At the back of a robot's base, the user plugs in signal wires and air. Design the part that closes the opening there and holds the connectors.

Datum: x from the base's midline, z up from its mounting face.

- Opening: x ±40.5, z 24 to 80. The flat seat round it reaches x ±50.9, from z 18 to 88.
- M4 tapped holes at x ±45.5, z 25 and 76.
- One 25-way D-sub socket, fitted from the front: cut-out 44.3 × 13 mm, M3 screws 47 mm apart. Its plug has a hood 17 mm thick.
- Three bulkhead air unions, M10 × 0.75, with nuts 14 mm across flats.
- A cable gland hangs in front at x 0, up to 24.5 mm in radius. Plug and tubes must pass it straight.
- A plug may be pulled with 50 N.
- Indoors; 600 a year.

The gland in the middle decides the layout. The socket stands upright at x 34, so its plug's hood begins at 25.5 mm and passes the gland's 24.5 mm. The three unions stand in a column at x −29. Their 17 mm pitch clears the nuts, which measure 16.2 mm over their corners.

The panel is flat DC01 sheet, 1.5 mm thick and 100 × 67 mm, laser cut in one pass and painted. The weakest section is beside the socket, where cut-out and screw slots leave 16.6 mm of height. A 50 N pull bends it with 44 N × 11.5 mm, which gives about 81 MPa; the sheet yields at 140 MPa or more.

The socket's screw slots run into its cut-out, as the standard has it for front fitting. Union holes are 10.4 mm and screw holes 4.5 mm.

The part in CadQuery (millimetres):

```python
"""Service panel. It lies flat: x is the brief's x, y is the height above the base's mounting face (the brief's z), and z points out of the base."""

import cadquery as cq

CLEARANCE = {3: 3.4, 4: 4.5, 5: 5.5, 6: 6.6, 8: 9}
PLATE_T = 1.5
PANEL_HALF, PANEL_Z = 50, (19, 86)
PANEL_SCREWS = [(x, z) for x in (-45.5, 45.5) for z in (25, 76)]
PANEL_SOCKET = (34, 52)        # a plug's hood, 17 thick, passes the corners of the cable gland
PANEL_UNIONS = [(-29, 69), (-29, 52), (-29, 35)]
UNION_THREAD = 10
DSUB_PITCH = 47
DSUB_CUT = (44.3, 13)


def service_holes(body, socket, unions, thickness):
    """The cut-outs for a D-sub socket and three air unions."""
    cut_out = (
        cq.Workplane("XY")
        .center(*socket)
        .rect(DSUB_CUT[1], DSUB_CUT[0])
        .extrude(thickness)
        .edges("|Z")
        .fillet(1)
    )
    screw_slot = (
        cq.Workplane("XY")
        .center(*socket)
        .slot2D(DSUB_PITCH + CLEARANCE[3], CLEARANCE[3], 90)
        .extrude(thickness)
    )
    return (
        body.cut(cut_out.union(screw_slot))
        .faces(">Z")
        .workplane(origin=(0, 0, 0))
        .pushPoints(unions)
        .hole(UNION_THREAD + 0.4)
    )


panel = (
    cq.Workplane("XY")
    .center(0, sum(PANEL_Z) / 2)
    .rect(2 * PANEL_HALF, PANEL_Z[1] - PANEL_Z[0])
    .extrude(PLATE_T)
    .edges("|Z")
    .fillet(2)
    .faces(">Z")
    .workplane(origin=(0, 0, 0))
    .pushPoints(PANEL_SCREWS)
    .hole(CLEARANCE[4])
)
panel = service_holes(panel, PANEL_SOCKET, PANEL_UNIONS, PLATE_T)

result = panel
```
